Design the piece that grips a gearmotor's output shaft and gives a rover's wheel mounting something to bolt to. Twenty are needed each year.

Distances are from the gearbox face. The shaft is 6 mm in diameter and ends at 22 mm. From 8 mm outward it has a flat, leaving 5.5 mm across. A felt dust washer fills the space up to 7.6 mm and should be pressed lightly. The wheel mounting is a 25 mm square block that seats on the hub's outer face. It needs at least 4 mm of the shaft's end to centre itself. It is held by two M3 screws, 8 mm either side of the shaft, which reach 6 mm into the hub.

Motor torque peaks at 1.2 N m in both directions. A knock on the wheel adds 100 N, 34.5 mm outboard of the felt. Dry sand; a technician must be able to remove it with a hex key.

The hub fills the shaft between the felt and the last 4 mm that the wheel mounting wants. From 7.6 mm, a length of 10 mm ends at 17.6 mm and leaves 4.4 mm of shaft.

It is turned from 6061 bar at 24 mm diameter, which stays inside the 25 mm block and backs most of it. The bore is reamed to 6 H7, because looseness there would show as wobble at the wheel and let the knock hammer the shaft.

One M4 set screw at mid-length bears on the flat. To resist 1.2 N m, the edge of its 2.5 mm flat point, 1.25 mm from the screw's axis, has to press with 1200 / 1.25 = 960 N, within reach of a tightened M4.

The two M3 holes are tapped right through, 16 mm apart. They lie at 90 degrees to the set screw so the threads do not meet, and keep 2.5 mm of wall to the rim.

CAD program (OpenSCAD, mm):

```openscad
// Wheel hub; z = 0 is its inner face, 7.6 mm from the gearbox face, and z runs outward.

$fn = 96;
eps = 0.01;

EDGE = 0.4;
HUB_D = 24;
HUB_L = 10;
HUB_SCREW_PITCH = 16;
SHAFT_D = 6;  // 6 H7, for the gearmotor's D shaft

// Ring with both ends of its rim and bore chamfered
module hub_body() {
    rotate_extrude()
        polygon([
            [SHAFT_D / 2 + EDGE, 0],
            [HUB_D / 2 - EDGE, 0],
            [HUB_D / 2, EDGE],
            [HUB_D / 2, HUB_L - EDGE],
            [HUB_D / 2 - EDGE, HUB_L],
            [SHAFT_D / 2 + EDGE, HUB_L],
            [SHAFT_D / 2, HUB_L - EDGE],
            [SHAFT_D / 2, EDGE]
        ]);
}

difference() {
    hub_body();

    // M3
    for (x = [-1, 1] * HUB_SCREW_PITCH / 2)
        translate([x, 0, -eps])
            cylinder(d = 3, h = HUB_L + 2 * eps);

    // M4 set screw
    translate([0, 0, HUB_L / 2])
        rotate([-90, 0, 0])
            cylinder(d = 4, h = HUB_D / 2 + eps);
}
```
